A robotic mower's right flank is open between its front bumper and its drive wheel. This piece closes the opening and keeps hands from the blades. Positions are in mm ahead of the drive axle, above ground, and out from the mower's midplane.

- Chassis: two bosses for 3.5 mm screws, 196 and 141 ahead, 81 high, ending 140 out. An upright web at each, 30 to 100 high, ends at the same plane. Beside the blades a skirt, 112 out, reaches down to 15 above ground.
- Bumper: its rear edge slants from 252 ahead at 100 high to 199 ahead at 23 high, its inner face about 167 out. Tuck in behind the lower part.
- Side panel above: its lower edge rises from 97 high at 238 ahead to 117 high at 111 ahead.
- Wheel: radius 82; stay 25 clear.
- Side knocks of 0.4 J (7.4 kg at 0.31 m/s), sun and wet grass.
- 40,000 a year.

The guard needs stiffness and a closed outer face, and nothing on it moves. I mould it in PP with 30 % glass, which wet grass doesn't soften, as a shallow tray 127 mm long with 3 mm walls, open toward the chassis. The grade has to be black and UV-stabilised, because plain PP turns brittle in the sun.

Its foot is 30 mm above ground, level with the webs. A hand still fits under it, so down there the chassis skirt has to keep it from the blades. The face runs from 157 mm out at the front to 166 mm at the rear, so it passes inside the bumper. Down at the foot the bumper's edge overlaps it by about 12 mm. The top edge follows the side panel with about 2 mm of gap.

Each screw sits at the bottom of a pocket 11 x 8.5 mm, on a floor 2.5 mm thick, which keeps its head out of reach of kerbs. Upright ribs in line with the screws stand on the chassis webs, so a knock goes straight into the chassis. Above 80 mm, up to 11 mm stays open beside the bumper.

The model, in FreeCAD:

```python
"""Right side guard.

z is the height above ground, -y points ahead and the drive axle is at y = -20; x = 0 is the midplane and the right side is at -x.
side_guard() builds the left guard, which is mirrored at the end.
"""

import math
import FreeCAD as App
import Part
from FreeCAD import Vector

SKIN, WALL = 3, 2.5  # the tray's walls; the floors under the screws
COVE = 1.5
GUARD = [(-236, 30, 6), (-138, 30, 6), (-131, 115, 4), (-258, 95, 4), (-258, 66, 6)]  # y and z
GUARD_X, GUARD_SWEEP, GUARD_BACK = 162, 4, 140  # face, its angle in plan, inner edge
GUARD_SCREWS, GUARD_POCKET, GUARD_LINE = [(-216, 81), (-161, 81)], (11, 8.5), 68
BIG = (3.5, 2.7, 4, 7.5)


def tan(degrees):
    return math.tan(math.radians(degrees))


def oblong(wide, long, radius, x=0, y=0):
    return [(x + a * wide / 2, y + b * long / 2, radius) for a, b in ((1, -1), (1, 1), (-1, 1), (-1, -1))]


def inset(corners, by):
    """The outline, convex and counterclockwise, moved inward."""
    ways = [Vector(b[0] - a[0], b[1] - a[1], 0).normalize() for a, b in zip(corners, corners[1:] + corners[:1])]
    out = []
    for k, (x, y, r) in enumerate(corners):
        u, v = ways[k - 1], ways[k]
        move = (v - u) * (by / u.cross(v).z)
        out.append((x + move.x, y + move.y, r and max(r - by, 0.4)))
    return out


def rounded(corners, x):
    """A closed wire through the corners in y and z, each with its radius."""
    points, runs = [Vector(x, y, z) for y, z, _ in corners], []
    for k, p in enumerate(points):
        u = (points[k - 1] - p).normalize()
        v = (points[(k + 1) % len(points)] - p).normalize()
        r = corners[k][2]
        half = u.getAngle(v) / 2
        back = r / math.tan(half) if r else 0
        a, b = p + u * back, p + v * back
        middle = p + (u + v).normalize() * (r / math.sin(half) - r)
        runs.append((a, b, Part.Arc(a, middle, b).toShape() if r else None))
    edges = []
    for (_, end, curve), (start, _, _) in zip(runs, runs[1:] + runs[:1]):
        if curve:
            edges.append(curve)
        edges.append(Part.LineSegment(end, start).toShape())
    return Part.Wire(edges)


def prism(corners, x0, x1, draft):
    """An outline in y and z at x0, extruded to x1; it narrows that way by the draft."""
    return Part.makeLoft([rounded(corners, x0), rounded(inset(corners, abs(x1 - x0) * tan(draft)), x1)], True, True)


def guard_body(depth):
    def face(y):
        return GUARD_X - depth + (y - sum(p[0] for p in GUARD_SCREWS) / 2) * tan(GUARD_SWEEP)

    outline = [(y, z, max(r, depth)) for y, z, r in inset(GUARD, depth)]
    body = prism(outline, GUARD_BACK - depth, GUARD_X + 10, 2)
    front = Part.makePolygon([
        Vector(face(-300), -300, 0),
        Vector(200, -300, 0),
        Vector(200, -100, 0),
        Vector(face(-100), -100, 0),
        Vector(face(-300), -300, 0),
    ])
    body = body.cut(Part.Face(front).extrude(Vector(0, 0, 150)))
    for y, z in GUARD_SCREWS:
        pocket = inset(oblong(*GUARD_POCKET, 1, y, z), -0.8 * depth)
        body = body.cut(prism(pocket, GUARD_BACK + WALL - 1.2 * depth, GUARD_X + 12, -1))
    return body


def side_guard():
    line = Part.makeBox(16, 160, 1.5, Vector(GUARD_X - 8, -190 - 80, GUARD_LINE - 0.75))
    line = line.cut(guard_body(0.6))

    room = guard_body(SKIN)
    front = max(room.Faces, key=lambda f: f.CenterOfMass.x)
    room = room.makeFillet(COVE, front.OuterWire.Edges)
    for y, z in GUARD_SCREWS:  # ribs that stand on the chassis webs
        room = room.cut(prism(oblong(1.8, 140, 0, y, z), GUARD_BACK, GUARD_X + 10, -0.5))

    guard = guard_body(0).cut(room).cut(line)
    for y, z in GUARD_SCREWS:
        guard = guard.cut(Part.makeCylinder(BIG[2] / 2, 6, Vector(GUARD_BACK - 1, y, z), Vector(1, 0, 0)))
    return guard.removeSplitter()


result = side_guard().mirror(Vector(0, 0, 0), Vector(1, 0, 0))
Part.show(result)
```
